Torque has to get from a steel shaft into a plastic arm, and the arm's own bore would round out if it did the job alone. This hub goes between them, one on each of the intake's two arms, so two a year.

The shaft is a 12.7 mm hexagon. The arm is 6.35 mm polycarbonate, and its root is rounded to a radius of 22 mm about the shaft. The hub lies flat on the arm's outer face and must not stand past its edge. The arm can be drilled to suit. Up to 12 mm of thickness is free along the shaft. At peak the shaft brings 37.5 N·m, in both directions, and each match starts and ends with a fold.

Polycarbonate can't take 37.5 N·m on a small hexagon, so the hub collects it there and hands it on at a larger radius. Six M4 screws on a 16 mm radius share it: 37.5 / (6 × 0.016) = 390 N each, low enough for the holes in the arm.

The hexagon decides the thickness. If half of each flat bears, 9.525 mm plate sees about 100 MPa, which 6061 stands well. That also gives the screws good thread, and they needn't come through.

The disc is 42 mm across, just inside the arm's 44 mm root, with 3 mm of metal outside the threads. The screws sit opposite the flats, where the wall to the bore is thickest.

It is routed from plate and tapped. The 12.76 mm hexagon is broached, because a cutter would leave round corners and the shaft wouldn't enter.

The part in CadQuery (millimetres):

```python
"""Link hub."""

import math
import cadquery as cq

THICK = 9.525
HEX_BORE = 12.76
LINK_HUB_D = 42

# six screws take the shaft's torque into the link
result = (
    cq.Workplane("XY")
    .circle(LINK_HUB_D / 2)
    .polygon(6, 2 * HEX_BORE / math.sqrt(3))
    .polarArray(16, 30, 360, 6)
    .circle(4 / 2)
    .extrude(THICK)
)
```
